The lower half of an ultrasonic beacon's housing sits on the end of a robot's 20 mm square mast, which has an M5 thread in its middle; 100 are needed a year, for dry use, and a knock may bring 50 N sideways 20 mm above the mast's end. With that end's centre as datum, a cap 78 mm square with 5 mm corner cuts closes the housing from 18 mm up, and its screws lie on a 60 mm square; the beacon is a 52 mm square board with screw holes at (-20.5, 20.5) and (20.5, -20.5), and four sounders, 22 mm across, that look out sideways 12 mm above the board's underside. Its lead goes down at (-21.5, 7.5) with a plug of 15 x 8 mm, and a switch at the board's -y edge, 17 mm toward -x, must stay within reach.

Socket, posts and flared openings in one small piece would need a costly mould, so I print it in PA12, upright.

A socket 20 mm deep and 20.4 mm wide slips over the mast. Against a 50 N knock its walls, 4.8 mm thick, take 100 N at the top and 50 N at the mouth. The central screw only holds it down on a 4 mm floor.

Two posts, 4 mm above the floor, lift the board, which brings the sounders' axes to 20 mm, just above the joint with the cap. Each side wall therefore holds the lower part of a horn that opens from 27 to 36 mm through 12 mm of wall.

The room inside is 54 mm square, 1 mm clear of the board all round. A 10 x 17 mm opening in the floor passes the lead's plug, and a notch 14 mm wide reaches the switch. The cap's screws enter from below through 12 mm deep counterbores, so short ones do.

The part in FreeCAD (millimetres):

```python
"""Beacon base. The origin is on the rear mast's end."""

import FreeCAD as App
import Part
from FreeCAD import Vector

POLE_W = 20
SOCKET_PLAY = 0.4
BEACON_W = 78
BEACON_CORNER = 5
BEACON_BASE_H = 18
BEACON_ROOM = 54
BEACON_SOCKET_W, BEACON_SOCKET_L, BEACON_FLOOR, HORN_D, HORN_THROAT_D, HORN_Z = 30, 20, 4, 36, 26, 20
BEACON_BOLT = 30
BEACON_POST = 20.5
BEACON_BOARD_Z = 8
PLUG_WAY = (10, 17)  # lets a USB plug through the beacon's floor
CLEAR = {3: 3.4, 4: 4.5, 5: 5.5, 6: 6.6, 8: 9}
SIDES = (-1, 1)


def square(pitch_x, pitch_y=None):
    """The four corners of a hole pattern."""
    return [(a * pitch_x / 2, b * (pitch_y or pitch_x) / 2) for a in SIDES for b in SIDES]


def block(width, length, height, x=0, y=0, z=0):
    """A box with the middle of its underside at x, y, z."""
    return Part.makeBox(width, length, height, Vector(x - width / 2, y - length / 2, z))


def beacon_plan(width, corner):
    a, b = width / 2, width / 2 - corner
    points = [(a, -b), (a, b), (b, a), (-b, a), (-a, b), (-a, -b), (-b, -a), (b, -a), (a, -b)]
    return Part.Face(Part.makePolygon([Vector(x, y, 0) for x, y in points]))


def cut_horns(part):
    """Cuts a sound horn into each side of the part."""
    horns = []
    for way in (Vector(1, 0, 0), Vector(0, 1, 0), Vector(-1, 0, 0), Vector(0, -1, 0)):
        throat = way * (BEACON_ROOM / 2 - 1) + Vector(0, 0, HORN_Z)
        horns.append(Part.makeCone(HORN_THROAT_D / 2, HORN_D / 2, (BEACON_W - BEACON_ROOM) / 2 + 1, throat, way))
    return part.cut(horns)


BEACON_POSTS = [(-BEACON_POST, BEACON_POST), (BEACON_POST, -BEACON_POST)]
BEACON_LEAD, BEACON_NOTCH = (-21.5, 7.5), (-17, 14, 9)  # the notch reaches the beacon's switch: its middle, width and height
BEACON_BOLT_Z = BEACON_BASE_H - 6

base = beacon_plan(BEACON_W, BEACON_CORNER).extrude(Vector(0, 0, BEACON_BASE_H))
base = base.cut(block(BEACON_ROOM, BEACON_ROOM, BEACON_BASE_H, z=BEACON_FLOOR))
base = cut_horns(base)

# Mast socket, chamfered around its mouth
socket = block(BEACON_SOCKET_W, BEACON_SOCKET_W, BEACON_SOCKET_L, z=-BEACON_SOCKET_L)
socket = socket.cut(block(POLE_W + SOCKET_PLAY, POLE_W + SOCKET_PLAY, BEACON_SOCKET_L, z=-BEACON_SOCKET_L))
mouth = [
    e for e in socket.Edges
    if abs(e.BoundBox.ZMax + BEACON_SOCKET_L) < 0.01 and abs(e.Length - POLE_W - SOCKET_PLAY) < 0.01
]
socket = socket.makeChamfer(0.8, mouth)

posts = [Part.makeCylinder(3.5, BEACON_BOARD_Z, Vector(x, y, 0)) for x, y in BEACON_POSTS]
base = base.multiFuse([socket] + posts).removeSplitter()

cuts = [Part.makeCylinder(2.3 / 2, BEACON_BOARD_Z - 1, Vector(x, y, 1)) for x, y in BEACON_POSTS]
cuts.append(Part.makeCylinder(CLEAR[5] / 2, BEACON_FLOOR + 2, Vector(0, 0, -1)))
cuts.append(block(*PLUG_WAY, BEACON_FLOOR, *BEACON_LEAD))
cuts.append(block(BEACON_NOTCH[1], BEACON_W - BEACON_ROOM + 2, BEACON_NOTCH[2],
                  BEACON_NOTCH[0], -BEACON_W / 2, BEACON_BASE_H - BEACON_NOTCH[2]))
for x, y in square(2 * BEACON_BOLT):
    bolt = Part.makeCylinder(3.2 / 2, BEACON_BASE_H + 1, Vector(x, y, 0))
    head = Part.makeCylinder(6.4 / 2, BEACON_BOLT_Z, Vector(x, y, 0))
    cuts.append(bolt.fuse(head))

result = base.cut(cuts).removeSplitter()
Part.show(result)
```
